A ring magnet in a small fan rotor needs a part round it that closes its magnetic circuit and ties it to the plastic hub. Heights are from the magnet's lower face. The magnet is 20.75 mm outside, 18 mm inside and 6.3 mm high, with four poles, and will be glued in, its lower face level with the part's rim. The stator's coils inside the magnet reach up to 5.8 mm. The hub is moulded over the part, is 24.4 mm across and ends at 9.2 mm; it also grips a 2 mm shaft on the axis, and needs at least 1 mm of plastic outside this part. The joint with the plastic passes a torque of about 1 mNm and must not let the part drop out. 200,000 a year are wanted.

Low-carbon steel carries the flux from pole to pole and draws well, so the part is a cup drawn from 0.6 mm sheet and zinc-plated against rust. It is 22 mm outside, which gives a 20.8 mm bore. That leaves 0.05 mm of play for the magnet's glue; a drawn bore varies too much for a press fit on a brittle magnet.

The cup is 8.1 mm high. Its inside corner has a radius of 1.2 mm, two thicknesses, so that the sheet draws without tearing. The corner begins at 6.3 mm, just where the magnet ends. The inside top, at 7.5 mm, leaves 1.7 mm above the coils, room for some plastic under it.

A 6.4 mm centre hole lets the hub's plastic through to hold the shaft. Three 2 mm holes at radius 6.5 mm fill with plastic too and take the torque: 1 mNm there is only 0.15 N in all.

The part in CadQuery (millimetres):

```python
"""Yoke. Its rim, level with the magnet's lower face, lies at z = HUB_FOOT, not at 0."""

import cadquery as cq

HUB_FOOT = 4.2
YOKE_D, YOKE_T, YOKE_TOP, YOKE_R, YOKE_HOLE = 22, 0.6, 12.3, 1.2, 6.4
PEGS = 3
PEG_D = 2
PEG_R = 6.5


def cup(d, radius, top):
    """A solid cup shape with a rounded top edge, standing on the hub's foot."""
    return (
        cq.Workplane("XY", origin=(0, 0, HUB_FOOT))
        .circle(d / 2)
        .extrude(top - HUB_FOOT)
        .faces(">Z")
        .edges()
        .fillet(radius)
    )


holes = (
    cq.Workplane("XY")
    .circle(YOKE_HOLE / 2)
    .extrude(YOKE_TOP)
    .polarArray(PEG_R, 0, 360, PEGS)
    .circle(PEG_D / 2)
    .extrude(YOKE_TOP)
)

result = (
    cup(YOKE_D, YOKE_R + YOKE_T, YOKE_TOP)
    .cut(cup(YOKE_D - 2 * YOKE_T, YOKE_R, YOKE_TOP - YOKE_T))
    .cut(holes)
)
```
